A bag-handling station of about 710 kg stands on two long floor members. Design one of them; each carries half the weight. Measure from its front end and its underside.

- Posts 80 mm square stand on top, centred at 40, 320, 1,040 and 3,040 mm. The first and last end flush with the member.
- Cross members 80 mm square meet its inner side at 40, 200, 1,540 and 3,040 mm, centred 40 mm up.
- Levelling feet with M16 screws support it on its centre line at 60, 1,540 and 3,020 mm. The screws turn in tapped steel pads, 52 × 64 × 16 mm, welded to the underside, and rise up to 22 mm above it.
- Steel caps 3 mm thick are welded on both ends.
- It stands indoors, in fertiliser and mineral dust.
- 40 are needed a year.

The member has to span 1,480 mm between feet, take posts on top and leave room inside for the foot screws. A hollow section does all three. I choose 80 × 80 × 4 tube in S235, which matches the posts and cross members, so their sides lie flush. Its corners are rounded to 8 mm, so only two walls of each post and cross member meet a flat face. The other two land on a rounding, over a gap that opens from 1 to 8 mm, and there the weld must fill the groove.

As a worst case I put the whole half weight, 3,480 N, in the middle of one span. That gives 3,480 × 1.48 / 4 = 1,290 N m, and over a section modulus of 27,800 mm³ it is 46 MPa.

The tube is sawn to 3,080 mm, flush with the end posts. Three 18 mm holes go through the lower wall only, and the M16 screws end freely in the hollow. They are drilled in a jig before welding. Paint protects the outside, and the end caps keep the dust out of the bare hollow.

The part in CadQuery (millimetres):

```python
"""Base rail. The origin lies on the tube's axis at the front end, 40 above the underside; y runs to the rear."""

import cadquery as cq

CLEAR = {4: 4.5, 5: 5.5, 6: 6.6, 8: 9, 10: 11, 12: 13.5, 16: 18}
MAIN_TUBE = (80, 80, 4)
TUBE = MAIN_TUBE[0]
BASE_L = 3080
FOOT_Y = (60, BASE_L / 2, BASE_L - 60)


def tube(width, height, wall, length):
    """Cold-formed hollow section, EN 10219."""
    outer = cq.Workplane("XZ").rect(width, height).extrude(-length).edges("|Y").fillet(2 * wall)
    inner = (
        cq.Workplane("XZ")
        .rect(width - 2 * wall, height - 2 * wall)
        .extrude(-length)
        .edges("|Y")
        .fillet(wall)
    )
    return outer.cut(inner)


def make_base_rail():
    holes = (
        cq.Workplane("XY", origin=(0, 0, -TUBE / 2))
        .pushPoints([(0, y) for y in FOOT_Y])
        .circle(CLEAR[16] / 2)
        .extrude(10)
    )
    return tube(*MAIN_TUBE, BASE_L).cut(holes)


result = make_base_rail()
```
